This plate closes the upper nose of a tractor, carries ribs, lamps and a camera, and lets cooling air in. Sizes are across from the middle and up along the plate from the line where its plane meets the shield below.

- Frame: 32 mm round tubes, centred 388.5 mm either side. The plate ends 533 mm up.
- The shield below has wings that sweep back 15 degrees from 275 mm out. Going up, the shield leans forward 14 degrees and the plate leans back 43.
- Nine ribs, 25 mm wide, at 62.5 mm pitch. Each takes two 4.8 mm screws: one 82 mm up, the other at 399 (middle rib), 284 (first and third out) or 451 mm (second and fourth).
- Four lamp boxes, 92 mm wide, centred 318 mm out, 261 and 453 mm up. Their housings take 4.8 mm screws 284 and 326 mm out, 170 and 361 mm up.
- Camera 511 mm up: lead in the middle, M4 screws 62 mm either side.
- As much open area as possible; 150 a year.

Everything here is holes in one plane, so I laser-cut it from 3 mm S355, without a single bend, and weld it into the tube frame.

The side tubes leave 745.0 mm between them, so the plate is 744 mm wide, which leaves 0.5 mm to each. At 745.2 mm, which tubes centred 389 mm out would allow, it would foul each by 0.1 mm. The lower corners are cut away along the line where the shield's swept wings meet the plate, with a gap that grows from 4 mm to 7 mm outward.

Air comes in between the ribs. They leave 37.5 mm, so I put 28 mm slots there: eight columns of three, each 128 mm long. The 17 mm bridges between them tie together the strips that carry the ribs. Together they open 0.08 m². The lamps and their housings take the outer corners from 150 mm up. Below them I put two more slots of 28 × 90 mm on each side, centred 290 and 335 mm out and 95 mm up. They bring the open area to 0.09 m²; a plate closed there would give away a tenth of that.

Lamp openings are 96 × 142 mm, 2 mm clear of the boxes on each side. Ribs and housings get 26 holes of 5.5 mm, and the camera one of 14 and two of 4.5 mm.

CAD program (FreeCAD, mm):

```python
"""Grille plate."""

import math
import FreeCAD as App
import Part
from FreeCAD import Vector

SIDES = (1, -1)  # left, right
SHIELD_KNEE = (-263, 1010)
SHIELD_LEAN = 14
SHIELD_HALF = 275
SHIELD_WING = 15
GRILLE_LEAN, GRILLE_TOP_Z = 43, 1400
NOSE_TUBE = 32
NOSE_TUBE_X = 389
RIB_PITCH = 62.5
RIBS = [(-316, 1362, 978), (-313, 1278, 862), (-311, 1400, 978), (-304, 1278, 862), (-290, 1400, 978)]


def sin(degrees):
    return math.sin(math.radians(degrees))


def cos(degrees):
    return math.cos(math.radians(degrees))


def tan(degrees):
    return math.tan(math.radians(degrees))


KNEE_GAP, GRILLE_T = 4, 3
RIB_ROWS = [(k * RIB_PITCH, abs(k)) for k in range(-4, 5)]
LAMP_X = 318
LAMP_PITCH = 140
LAMP_FLOOR = 1158
LAMP_BOX_W = 80
LAMP_WALL = 6
CUT_Z, CUT_H = -GRILLE_T - 1, GRILLE_T + 2  # cutters stand out 1 on both faces


def up_grille(z):
    return (z - SHIELD_KNEE[1]) / cos(GRILLE_LEAN)


def rib_screws(kind):
    """Two screws from behind, along the grille plate."""
    return [up_grille(1070), up_grille(RIBS[kind][1] - 60)]


LAMP_SCREWS = [(x, up_grille(LAMP_FLOOR + k * LAMP_PITCH - 24)) for k in (0, 1) for x in (284, 326)]


def slot(x, y, length, width):
    """Cutter for an upright slot, centred on x, y."""
    r, h = width / 2, (length - width) / 2
    a, b = Vector(x + r, y - h, CUT_Z), Vector(x + r, y + h, CUT_Z)
    c, d = Vector(x - r, y + h, CUT_Z), Vector(x - r, y - h, CUT_Z)
    wire = Part.Wire([
        Part.LineSegment(a, b).toShape(),
        Part.Arc(b, Vector(x, y + h + r, CUT_Z), c).toShape(),
        Part.LineSegment(c, d).toShape(),
        Part.Arc(d, Vector(x, y - h - r, CUT_Z), a).toShape(),
    ])
    return Part.Face(wire).extrude(Vector(0, 0, CUT_H))


def window(x, y, width, height, radius):
    """Cutter for a rectangle with rounded corners, centred on x, y."""
    box = Part.makeBox(width, height, CUT_H, Vector(x - width / 2, y - height / 2, CUT_Z))
    upright = [e for e in box.Edges if e.BoundBox.ZLength > CUT_H / 2]
    return box.makeFillet(radius, upright)


def hole(x, y, radius):
    return Part.makeCylinder(radius, CUT_H, Vector(x, y, CUT_Z))


def make_grille_plate():
    half, top = NOSE_TUBE_X - NOSE_TUBE / 2 - 1, up_grille(GRILLE_TOP_Z)  # the tubes stand 0.5 further in than NOSE_TUBE_X
    rise = (half - SHIELD_HALF) * tan(SHIELD_WING) / sin(SHIELD_LEAN + GRILLE_LEAN) + KNEE_GAP
    edge = [(SHIELD_HALF, KNEE_GAP), (half - 9, rise), (half, rise + 50), (half, top)]
    corners = [Vector(x, y, -GRILLE_T) for x, y in edge + [(-x, y) for x, y in edge[::-1]]]
    plate = Part.Face(Part.makePolygon(corners + corners[:1])).extrude(Vector(0, 0, GRILLE_T))

    cuts = [slot((k + 0.5) * RIB_PITCH, 250 + row * 145, 128, 28) for k in range(-4, 4) for row in (-1, 0, 1)]
    cuts += [slot(s * x, 95, 90, 28) for s in SIDES for x in (290, 335)]  # below the lamp housings
    cuts += [
        window(s * LAMP_X, up_grille(LAMP_FLOOR + k * LAMP_PITCH + 43), LAMP_BOX_W + 2 * LAMP_WALL + 4, up_grille(SHIELD_KNEE[1] + 104), 2)
        for s in SIDES for k in (0, 1)
    ]
    cuts += [hole(x, y, 2.75) for x, kind in RIB_ROWS for y in rib_screws(kind)]
    cuts += [hole(s * x, y, 2.75) for s in SIDES for x, y in LAMP_SCREWS]
    cuts.append(hole(0, up_grille(1384), 7))
    cuts += [hole(s * 124 / 2, up_grille(1384), 2.25) for s in SIDES]
    return plate.cut(cuts)


result = make_grille_plate()
Part.show(result)
```
